- Job: hold a gas burner and 14 kg of loose lava rock (25 mm lumps and up) in the top of an outdoor table, and keep fire away from the gas fittings below.
- Datum: centre of the table's opening, at the level of its ledge. x runs along the table.
- The ledge surrounds a hole of 995 × 255 mm; the recess above it is 1,045 × 305 mm and 50 mm deep.
- The burner's feet stand 48.8 mm below the ledge, held by M5 screws at x ±391, y 0. Its inlet, 27 mm across, passes down at the centre.
- Two M8 probes pass through at x 315, y −25 and y 20.
- Their cover takes M5 screws at x 315, y ±58. An M5 earth screw sits at x 440, y 90. All five M5 screws turn into square nuts welded under the pan's floor.
- Rain falls in and must run out. The burner reaches 400 °C.
- 500 a year.

Rain and fire together call for stainless steel. At 500 a year a press tool for a drawn tray is hard to justify, so the pan is laser cut from 1.2 mm 304 sheet and folded.

The body is 985 × 245 mm, 5 mm clear of the ledge on each side. Flanges of 25 mm carry it; if it slides fully one way, the far flange still overlaps by 15 mm. Depth is 50 mm to the flange's underside, which puts the floor's upper face at the burner's feet.

All bends have the same 2 mm inside radius, so one set of tools folds them. Small reliefs at the corners keep the folds from tearing and also let water out, as do four 6 mm holes along the middle. None of these openings passes a 25 mm stone. The inlet's hole is 29 mm, 1 mm clear all round, and the M5 holes are 5.5 mm. All lie well inside the flat floor.

CAD program (CadQuery, mm):

```python
"""Pan. z = 0 is the floor's underside, 50 mm below the ledge."""

import cadquery as cq

T = 1.2
BEND_R = 2
FLANGE, SEAM, RELIEF, CORNER_R = 25, 0.2, 5, 3
M5_CLEAR = 5.5
PROBE_HOLE = 8.3
PAN = (985, 245, 50)
TUBE_L = 750
PORT_PITCH = 30
PORT_COUNT = 24
PORT_X = [(i - (PORT_COUNT - 1) / 2) * PORT_PITCH for i in range(PORT_COUNT)]
BRACKET_SCREW = 16
BRACKET_SCREWS = [(s * (TUBE_L / 2 + BRACKET_SCREW), 0) for s in (-1, 1)]
PROBE_X, ELECTRODE_Y, THERMOCOUPLE_Y = PORT_X[-2], -25, 20
HOOD_SCREW = 58
HOOD_SCREWS = [(PROBE_X, s * HOOD_SCREW) for s in (-1, 1)]
EARTH_AT = (440, 90)
PAN_NUTS = BRACKET_SCREWS + HOOD_SCREWS + [EARTH_AT]
SOCKET_HOLE, WEEP_D, WEEP_X = 29, 6, (-330, -180, 180, 255)
PAN_HOLES = [(0, 0, SOCKET_HOLE), (PROBE_X, ELECTRODE_Y, PROBE_HOLE), (PROBE_X, THERMOCOUPLE_Y, PROBE_HOLE),
             *[(x, y, M5_CLEAR) for x, y in PAN_NUTS], *[(x, 0, WEEP_D) for x in WEEP_X]]
UP = (True, True, False)


def folded(width, depth, t=T):
    """A strip of sheet, folded up into a wall and out into a flange."""
    r = BEND_R
    return (
        cq.Workplane("XZ")
        .moveTo(-RELIEF, 0)
        .lineTo(-t - r, 0)
        .tangentArcPoint((0, t + r), relative=False)
        .lineTo(0, depth - r)
        .tangentArcPoint((r, depth), relative=False)
        .lineTo(FLANGE, depth)
        .lineTo(FLANGE, depth + t)
        .lineTo(r, depth + t)
        .tangentArcPoint((-t, depth - r), relative=False)
        .lineTo(-t, t + r)
        .tangentArcPoint((-t - r, t), relative=False)
        .lineTo(-RELIEF, t)
        .close()
        .extrude(width / 2, both=True)
    )


def tray(length, width, depth, holes, t=T):
    """A floor, four walls and four flanges; the flanges' underside lies at depth. The corner reliefs drain it."""
    box = cq.Workplane("XY").box(length - 2 * RELIEF, width - 2 * RELIEF, t, centered=UP)
    for turn, across, along in ((0, length, width), (90, width, length)):
        reliefs = cq.Workplane("XY").rarray(1, along, 1, 2).box(2 * RELIEF, 2 * RELIEF, 2 * RELIEF)
        wall = folded(along - 2 * (t + SEAM), depth, t).cut(reliefs).translate((across / 2, 0, 0))
        for angle in (turn, turn + 180):
            box = box.union(wall.rotate((0, 0, 0), (0, 0, 1), angle))
    # the end flanges run on over the corners
    flanges = (
        cq.Workplane("XY", origin=(0, 0, depth))
        .rect(length + 2 * FLANGE, width + 2 * FLANGE)
        .extrude(t)
        .edges("|Z")
        .fillet(CORNER_R)
        .cut(cq.Workplane("XY", origin=(0, 0, depth)).rect(length + 2 * BEND_R, 2 * width).extrude(t))
    )
    box = box.union(flanges)
    for x, y, d in holes:
        box = box.cut(cq.Workplane("XY").moveTo(x, y).circle(d / 2).extrude(t))
    return box


result = tray(*PAN, PAN_HOLES)
```
